The lower front cover of a self-driving spraying robot closes its front and both sides, below and beside a scanner slot. Datum: the floor under the robot's middle, y forward, in mm.

1. Outside faces at x = ±240 and y = 255, flush with the neighbouring covers.
2. The rear cover ends at y = −26.5, and the hood above starts at z = 402.5. Leave even seams of 1 mm. Behind each upright seam, a strip and a lip for a seal are welded to the inside of this cover.
3. The base plate's underside is at z = 65, with M4 threads at (±227.5, 0), (±227.5, 155), (0, 242.5) and (±125, 242.5).
4. The slot's lining is 477.6 wide. Its floor is at z = 324 and its roof at 384; its back is a half round of radius 30 that reaches y = 12. In front the roof turns up to z = 401.5. The scanner must see out to both sides.
5. A deck edge at z = 210 to 215 presses foam against the inside.
6. It meets peroxide mist and kicks. 100 a year.

The cover needs flat faces, a slot open on three sides and a fixing from below. One blank of 1.2 mm DC01 does this: laser cut, then folded to a U, with no tool to pay for. It is powder coated against the mist, after the slot's lining, the strips and the lips have been welded in.

- The front ends at z = 324, level with the slot's floor. The sides run on to 401.5 and are cut out round the slot, so the scanner looks through them.
- The rear edges stand at y = −25.5, which leaves the 1 mm seam.
- Three flanges, 20 mm wide, fold in under the base plate. They stop 55 mm short of the front corners to leave room for the punch, and have a relief slot at each end.
- The seven holes are 5 mm for M4. That gives 0.5 mm of play, in which a fitter evens out the upright seams. It can't shift the level seam under the hood.

The model, in CadQuery:

```python
"""Nose panel."""

import cadquery as cq

WIDTH = 480
LENGTH = 510
BASE_Z = 65  # underside of the base plate
SKIN = 1.2  # shells and hood
BEND_R = 2  # inside radius of every brake bend
GAP = 1  # seams between the shells
SEAM_Y = -26  # upright seam in each side
BELT_Z = 402  # seam between hood and nose
RECESS_Z = 324  # floor of the scanner recess
RECESS_H = 60
RECESS_Y = 12  # its round back
FLANGE = 20  # shell flanges under the base plate
FLANGE_GAP = 55  # they stop short of the corners, for the punch
FLANGE_SCREW = 12.5  # their screws, in from the outside
SIDE, END = WIDTH / 2, LENGTH / 2
SKIRT = BASE_Z - SKIN
COVER_HOLE = 5
NOSE_SKIRT_SCREWS = [*((s * (SIDE - FLANGE_SCREW), y) for s in (-1, 1) for y in (0, 155)), *((x, END - FLANGE_SCREW) for x in (-125, 0, 125))]
OUTER_R = BEND_R + SKIN


def skirt_flange(length):
    """The flange that a shell folds under the base plate: the wall's outside is x = 0, the flange points to -x."""
    return (
        cq.Workplane("XZ")
        .moveTo(-FLANGE, SKIRT)
        .lineTo(-OUTER_R, SKIRT)
        .tangentArcPoint((0, SKIRT + OUTER_R), relative=False)
        .lineTo(0, SKIRT + 10)
        .lineTo(-SKIN, SKIRT + 10)
        .lineTo(-SKIN, SKIRT + OUTER_R)
        .tangentArcPoint((-OUTER_R, SKIRT + SKIN), relative=False)
        .lineTo(-FLANGE, SKIRT + SKIN)
        .close()
        .extrude(length / 2, both=True)
    )


def skirt_notch(length):
    """What the wall gives up for that flange, with a relief at each end."""
    return (
        cq.Workplane("XY", origin=(0, 0, SKIRT))
        .box(3 * SKIN, length, 2 * (BEND_R + SKIN))
        .rarray(1, length + SKIN, 1, 2)
        .box(3 * SKIN, SKIN, 2 * (BEND_R + 1.5 * SKIN + 0.1))
    )


def upright(width, depth, radius):
    """Block from the seam forward, with its two front corners rounded."""
    return (
        cq.Workplane("XY", origin=(0, back, SKIRT))
        .box(width, depth, RECESS_Z - SKIRT, centered=(True, False, False))
        .edges("|Z and >Y")
        .fillet(radius)
    )


back, front = SEAM_Y + GAP / 2, END - FLANGE_GAP
flanges = [((s * SIDE, (front + back) / 2 + 3, 0), 90 - 90 * s, front - back - 6) for s in (-1, 1)]
flanges.append(((0, END, 0), 90, WIDTH - 2 * FLANGE_GAP))

panel = upright(WIDTH, END - back, OUTER_R).cut(upright(WIDTH - 2 * SKIN, END - SKIN - back, BEND_R))

# the sides reach round the recess
recess_top = RECESS_Z + RECESS_H
for x in (-SIDE, SIDE - SKIN):
    jaw = (
        cq.Workplane("YZ", origin=(x, 0, 0))
        .moveTo(back, RECESS_Z)
        .lineTo(RECESS_Y + RECESS_H / 2, RECESS_Z)
        .threePointArc((RECESS_Y, RECESS_Z + RECESS_H / 2), (RECESS_Y + RECESS_H / 2, recess_top))
        .lineTo(END - OUTER_R, recess_top)
        .tangentArcPoint((END, recess_top + OUTER_R), relative=False)
        .lineTo(END, BELT_Z - GAP / 2)
        .lineTo(back, BELT_Z - GAP / 2)
        .close()
        .extrude(SKIN)
    )
    panel = panel.union(jaw)

for place, angle, length in flanges:
    panel = panel.cut(skirt_notch(length).rotate((0, 0, 0), (0, 0, 1), angle).translate(place))
    panel = panel.union(skirt_flange(length).rotate((0, 0, 0), (0, 0, 1), angle).translate(place))

screws = (
    cq.Workplane("XY", origin=(0, 0, SKIRT))
    .pushPoints(NOSE_SKIRT_SCREWS)
    .circle(COVER_HOLE / 2)
    .extrude(SKIN)
)

result = panel.cut(screws)
```
